Please design the guard that stands round a small drone's autopilot and keeps its leads from straying toward the propellers.

It sits on a flat aluminium plate 1.5 mm thick, with the arms' clamps against its underside; take the plate's centre as datum. On each diagonal, at 70 mm, the plate has a radial slot 4.4 x 3.6 mm for locating. At the same distance, 10.5 mm to each side, M3 bolts come through. These bolts also clamp the arms, so the guard must not yield under their heads on a warm day. A second row of bolts at 85 mm, with 5.5 mm heads, must stay reachable from above.

The autopilot is 103 x 52 mm, centred 1.5 mm aft. A connector 8 mm thick has to be lowered in behind it. Leads pass through round-ended openings in the plate, 28 mm across and 7 mm long, centred 58 mm fore and aft.

It carries no flight load. One per aircraft, 100 a year.

A thin ring with local flanges, at 100 a year, is sintered in PA12 without a mould. It is 128 mm across with 16 mm corner cuts, 19 mm high and 2 mm thick. The inner face lies at 62 mm and the autopilot ends at 53 mm, so the connector has 9 mm. At the corners the wall's outside is 79.2 mm from the centre, 3 mm clear of the outer bolt heads.

The bolts pass through a 3 mm floor flange. Its 121 mm opening has deep corner cuts, so the flange is wide only where the bolts are. Nylon would creep under their heads, so the holes are 4.5 mm and take headed aluminium limiters 3 mm long, which stand on the plate.

Four 3.2 mm pegs, 1.2 mm long, drop into the radial slots. They centre the ring even if the print shrinks unevenly.

At each end a notch, 25 mm wide and 6 mm high, goes through the wall and removes the flange where it would overlap the lead opening, but for a sliver less than 0.4 mm deep at each of the opening's rounded ends.

CAD program (CadQuery, mm):

```python
"""Bay wall."""

import math
import cadquery as cq

ARM_ANGLES = (135, 45, -45, -135)  # front right, rear right, rear left, front left; the front is at -x
LIMITER_D = 4.5
LIMITER_L = 3
ROOT_R = 89
ROOT_BOLT_X, ROOT_BOLT_Y = -19, 10.5
PILOT_D = 3.2
PILOT_H = 1.2
BAY_PILOT_R = 70
LEAD_IN = 0.5
BAY_W, BAY_CUT, BAY_R, BAY_H, BAY_WALL = 128, 16, 4, 19, 2
BAY_FLANGE_T, BAY_OPEN_W, BAY_OPEN_CUT, BAY_OPEN_R, BAY_NOTCH = LIMITER_L, 121, 28, 20, (25, 6)
FAR = 100


def turned(x, y, angle):
    a = math.radians(angle)
    return x * math.cos(a) - y * math.sin(a), x * math.sin(a) + y * math.cos(a)


def octagon(width, cut, radius):
    return cq.Sketch().rect(width, width).vertices().chamfer(cut).reset().vertices().fillet(radius).reset()


INNER_BOLTS = [turned(ROOT_R + ROOT_BOLT_X, s * ROOT_BOLT_Y, a) for a in ARM_ANGLES for s in (1, -1)]
BAY_PILOTS = [turned(BAY_PILOT_R, 0, a) for a in ARM_ANGLES]

inner_cut = BAY_CUT - BAY_WALL * (2 - math.sqrt(2))
inside = (
    cq.Workplane("XY", origin=(0, 0, BAY_FLANGE_T))
    .placeSketch(octagon(BAY_W - 2 * BAY_WALL, inner_cut, BAY_R - BAY_WALL))
    .extrude(BAY_H)
)
opening = cq.Workplane("XY").placeSketch(octagon(BAY_OPEN_W, BAY_OPEN_CUT, BAY_OPEN_R)).extrude(BAY_FLANGE_T)
notch = cq.Workplane("XY").box(2 * FAR, BAY_NOTCH[0], BAY_NOTCH[1], centered=(True, True, False))
bolts = cq.Workplane("XY").pushPoints(INNER_BOLTS).circle(LIMITER_D / 2).extrude(BAY_FLANGE_T)

# Chamfered pegs
pilots = (
    cq.Workplane("XY")
    .pushPoints(BAY_PILOTS)
    .circle(PILOT_D / 2)
    .extrude(-PILOT_H)
    .faces("<Z")
    .edges()
    .chamfer(LEAD_IN)
)

result = (
    cq.Workplane("XY")
    .placeSketch(octagon(BAY_W, BAY_CUT, BAY_R))
    .extrude(BAY_H)
    .cut(inside)
    .cut(opening)
    .cut(notch)
    .cut(bolts)
    .union(pilots)
)
```
